- Closes the lower edge of a hand exoskeleton's fingertip section and carries the teeth that turn it.
- Datum: the section's pivot, z = 0 on the tip plate's lower edge, down is −z, fingertips toward −x.
- Tip plate: y −10 to 12. Its rounded end has a 46 mm radius about (−12, +18) in x, z, and the outline should run on smoothly.
- M4 nuts in the plate above x = −16.5 and x = −44, both at y = 0.
- A 10 mm bush at the pivot, flange seated at z = −19.
- A side link, 20 mm wide with round ends, turns below z = −20.5 and leads toward +x.
- Mating sector: axis at x = +30, module 2, 15 teeth to the circle, 25° flanks, 32° swing.
- Load: half of 1.6 N m, through the teeth.
- Fingers touch it; 10 a year.

Half of 1.6 N m at the 15 mm pitch radius is 53 N on a tooth. That is light for module 2 teeth 19 mm wide, so PETG, printed, will do. Four teeth cover the 32° swing.

The body continues the plate's 46 mm arc. It is 28 mm deep beside the pivot and runs out to nothing at the tip, 54 mm away. That taper decides the screws. At x = −16.5 there is depth for a head seat 22 mm down. At x = −44 only 15 mm is left, so the seat there lies at 5.6 mm and takes a shorter screw. The second screw keeps the thin nose from lifting off the plate.

The deep part begins 11 mm from the pivot, 1 mm clear of the side link's round end. The bush seat is reamed, since it sets the mesh. The outer edges carry a 1.2 mm chamfer where fingers touch.

The teeth need a guard toward the hand. With the hand open, a gap about 16 mm wide stands between the two sectors on the hand's side (−y), and it shuts into the mesh as the hand bends: without a guard, a fingertip there is caught with 100 N or more, since one rail then takes the whole 1.6 N m. Only the side link keeps its place beside the mesh, so its designer is asked for the guard: a lip at y −17.5 to −20, x 3 to 27 with the hand open, and from the link up to z = −1. The lip alone would leave the wedge between the sectors open from the plate's side, where the fingers lie. So a rib as high as the lip fills it from behind, with flanks 17.5 mm from the two pivots: it is 12 mm wide at y = −15 and runs out at y = −9. The link's own edge is at y = −10, so below z = −20.5 the link is to be widened to y = −20 from x = 12 to 18, to carry the rib and with it the lip. From there its edge slopes back at 45°, to y = −10 at x = 2 and 28. A square end at x = 3 would pinch a finger: the gap between it and this rail's deep part shuts from 14 to 7 mm as the hand bends. The slope and the deep part's front always stand more than 100° apart, so a finger between them is pushed out. The front corners of both are rounded to 2 mm, so that fingers and their straps slide past.

This rail is drawn to suit. The teeth reach 17 mm from their pivots, so lip and rib clear them by 0.5 mm; the deep part, swung by 32°, stays 7 mm from the widened link. The rail isn't to be used on a hand until the side link has its guard.

CAD program (build123d, mm):

```python
"""Lower tip rail. Drawn as the upper one, with z up from the plate's edge, and mirrored in the last line.
The teeth end 17 from the pivot: the finger guard that the side link is still to get will stand 0.5 clear of them."""

import math
from build123d import *

LINK_PITCH = 30
FRONT = -10
BACK = 12
PLATE_H = 80
PLATE_END = 10
RAIL_H = 28
SECTOR_H = 19
SHOULDER = 11
EDGE = 1.2
TIP_L, TIP_R = 58, 47
BUSH_D = 10
RAIL_MODULE, RAIL_PRESSURE, RAIL_ROOT, PRINT_BACKLASH = 2, 25, 1, 0.15
RAIL_TEETH = LINK_PITCH // RAIL_MODULE
TIP_SCREW = -16.5
NOSE_SCREW = -44
RAIL_SEAT = 22
NOSE_SEAT = 5.6
SCREW = {3: (5.5, 2.5, 0.5, 3.4), 4: (7, 3, 0.7, 4.5), 5: (8.5, 4, 0.8, 5.5), 6: (10, 5, 1, 6.6)}


def polar(radius, angle, centre=(0, 0)):
    return centre[0] + radius * math.cos(math.radians(angle)), centre[1] + radius * math.sin(math.radians(angle))


def rod(d, start, way, length):
    return Solid.make_cylinder(d / 2, length, Plane(start, z_dir=way))


def lead_in(d, start, way, size=0.4):
    return Solid.make_cone(d / 2 + size, d / 2, size, Plane(start, z_dir=way))


def outline(*points):
    """A face through the points, looking up whichever way round they run."""
    area = sum(a[0] * b[1] - a[1] * b[0] for a, b in zip(points, points[1:] + points[:1]))
    return Face(Wire.make_polygon(points if area > 0 else points[::-1]))


def gear(module, count, backlash, first=0, teeth=None, pressure=20):
    """Involute teeth, parallel inside the base circle: the whole wheel, or a sector of some teeth from the one at the angle first."""
    pitch = module * count / 2
    base, root, tip, step = pitch * math.cos(math.radians(pressure)), pitch - 1.25 * module, pitch + module, 360 / count
    involute = lambda r: math.tan(math.acos(base / r)) - math.acos(base / r)
    half = lambda r: math.degrees((math.pi * module / 2 - backlash) / (2 * pitch) + involute(pitch) - involute(max(r, base))) * max(1, base / r)
    low = max(base, root)
    flank = (low, low + 0.4 * (tip - low), tip)
    with BuildSketch() as sketch:
        with BuildLine():
            for k in range(teeth or count):
                a = first + k * step
                for side in (-1, 1):
                    if low > root:
                        Line(polar(root, a + side * half(root)), polar(low, a + side * half(low)))
                    ThreePointArc(*[polar(r, a + side * half(r)) for r in flank])
                ThreePointArc(polar(tip, a - half(tip)), polar(tip, a), polar(tip, a + half(tip)))
                if k + 1 != teeth:
                    ThreePointArc(polar(root, a + half(root)), polar(root, a + step / 2), polar(root, a + step - half(root)))
            if teeth:
                Polyline(polar(root, a + half(root)), (0, 0), polar(root, first - half(root)))
        make_face()
    return sketch.sketch


def rail_sector(first, teeth):
    """A rail's toothed end, drawn toward -x and mirrored for this rail: teeth about the pivot with round roots, the foremost backed by a ramp from the shoulder.
    Behind them it is round about the pivot, so that no two faces shut there as the hand opens."""
    last, pitch = 180 + first + (teeth - 1) * 360 / RAIL_TEETH, LINK_PITCH / 2
    root = pitch - 1.25 * RAIL_MODULE
    rear = (-math.sqrt(root ** 2 - BACK ** 2), BACK)
    with BuildSketch() as sketch:
        with BuildLine():
            Polyline(polar(root, 180 + first), (0, 0), rear)
            RadiusArc(rear, polar(root, 180 + first), -root)
        make_face()
        add(gear(RAIL_MODULE, RAIL_TEETH, PRINT_BACKLASH, 180 + first, teeth, RAIL_PRESSURE))
        fillet([v for v in sketch.vertices() if abs(math.hypot(v.X, v.Y) - root) < 0.01 and 168 + first < math.degrees(math.atan2(v.Y, v.X)) % 360 < last], RAIL_ROOT)
        add(outline((SHOULDER, FRONT), polar(pitch + RAIL_MODULE - 0.1, last), polar(root - 3, last - 20), rear, (SHOULDER, BACK)))
    return sketch.sketch


def rail_holes(pivots, screws):
    """Seats of 10 H7 for the bushes, and counterbored holes for screws given as (x, y, size, height of the seat)."""
    cuts = []
    for x in pivots:
        cuts += [rod(BUSH_D, (x, 0, 0), (0, 0, 1), SECTOR_H), lead_in(BUSH_D, (x, 0, SECTOR_H), (0, 0, -1))]
    for x, y, d, seat in screws:
        cuts += [rod(SCREW[d][3], (x, y, 0), (0, 0, 1), seat), rod(SCREW[d][0] + 0.6, (x, y, seat), (0, 0, 1), RAIL_H)]
    return cuts


def tip_blank(right, z):
    """The rounded end section as one body, its mid height at z; the plate and the rails are cut from it."""
    half = PLATE_H / 2 + RAIL_H
    with BuildPart() as part:
        with BuildSketch(Plane.XZ.offset(-BACK)) as face:
            add(outline((-TIP_L, z - half), (PLATE_END + 1, z - half), (PLATE_END + 1, z + half), (-TIP_L, z + half)))
            fillet(face.vertices().group_by(Axis.X)[0], TIP_R - 1)
        extrude(amount=BACK - FRONT)
        chamfer([e for e in part.edges() if e.center().X < PLATE_END - 1 and e.bounding_box().size.Y < 1], EDGE)
        split(bisect_by=Plane.YZ.offset(right), keep=Keep.BOTTOM)
    return part.part


def make_upper_tip_rail():
    blank, sector = tip_blank(-SHOULDER, -PLATE_H / 2), mirror(rail_sector(-12, 4), Plane.YZ)
    with BuildPart() as part:
        add(blank)
        split(bisect_by=Plane.XY)
        extrude(sector, SECTOR_H, dir=(0, 0, 1))
        add(rail_holes([0], [(TIP_SCREW, 0, 4, RAIL_SEAT), (NOSE_SCREW, 0, 4, NOSE_SEAT)]), mode=Mode.SUBTRACT)
    return part.part


result = mirror(make_upper_tip_rail(), Plane.XY)
```
